At the end of a dinosaur figure's neck, the head turns ±20° on an upright post. Please design the lower support for its bearing and its motor. Datum is the post's axis, x to the rear.

- The post, 32 mm thick, is already welded to the head and can only come in from the front.
- Its bearing unit is bolted on from below: two M14 x 30 bolts at y = ±49.5, through a 14 mm flange.
- The gearmotor hangs below with its shaft up, at x = 220, y = -12: spigot 70 mm, four M8 on an 85 mm circle. Its case is 144 mm wide and ends at x = 280.
- Two upright cheeks, 4 mm thick with outer faces at y = ±78, carry it from x = 55 to 280.
- A 30 mm square mast stands on top at x = 80.

The head weighs 25 kg. A gale twists it with 170 N m, which reaches the motor as 68 N m. Outdoors; 12 a year.

Everything here meets one level face, so it stays a flat plate: 15 mm S235, laser-cut and tapped, then welded onto the cheeks. The thickness gives the M14 bolts about one diameter of thread.

A slot 38 mm wide runs in from the front edge to the axis. The finished head slides in sideways with 3 mm free at each side of its post, and the bearing is fitted afterwards. The slot leaves 23 mm of steel to each bolt hole.

The plate is 164 mm wide, 4 mm past each cheek, which gives a ledge for the weld. It reaches from 40 mm ahead of the axis to 280 mm behind it, where cheeks and motor end too.

The motor gets a 70.4 mm hole that centres its spigot, and four 9 mm clearance holes, so its bolts go in from above. Bearing and motor sit on the same cut plate, which sets their distance to about 1 mm: the bearing unit's 16 mm holes leave that much play each way round the M14 bolts. The threaded ends of the push rod between crank and head take it up.

CAD program (CadQuery, mm):

```python
"""Head shelf."""

import math
import cadquery as cq

SLIP = 0.4
SHELF_T = 15
SHELF_HALF = 82
SHELF_NOSE = 40
SHELF_BACK = 280
HEAD_SLOT_W = 38
CRANK = (220, -12)  # the crank's place from the pivot
UNIT_BOLTS = 99  # UCFL205
UNIT_THREAD = 14
SPIGOT = 70  # size 050 worm reducer, spigot 70 h8
BOLT_CIRCLE = 85
BOLT_CLEAR = 9

back = SHELF_BACK
half = SHELF_HALF
pitch = BOLT_CIRCLE / math.sqrt(2)

plate = (
    cq.Workplane("XY", origin=((back - SHELF_NOSE) / 2, 0, 0))
    .box(back + SHELF_NOSE, 2 * half, SHELF_T, centered=(True, True, False))
    .edges("|Z")
    .fillet(5)
)

# A slot from -x for the shaft to slide into, and the tapped holes of its bearing unit.
slot = (
    cq.Workplane("XY")
    .center(-SHELF_NOSE, 0)
    .slot2D(2 * SHELF_NOSE + HEAD_SLOT_W, HEAD_SLOT_W)
    .extrude(SHELF_T)
)
plate = (
    plate.cut(slot)
    .faces(">Z")
    .workplane(origin=(0, 0, SHELF_T))
    .pushPoints([(0, -UNIT_BOLTS / 2), (0, UNIT_BOLTS / 2)])
    .hole(UNIT_THREAD)
)

# The holes for a worm reducer's spigot and bolts.
plate = (
    plate.faces(">Z")
    .workplane(origin=(*CRANK, SHELF_T))
    .hole(SPIGOT + SLIP)
    .faces(">Z")
    .workplane(origin=(*CRANK, SHELF_T))
    .rarray(pitch, pitch, 2, 2)
    .hole(BOLT_CLEAR)
)

result = plate
```
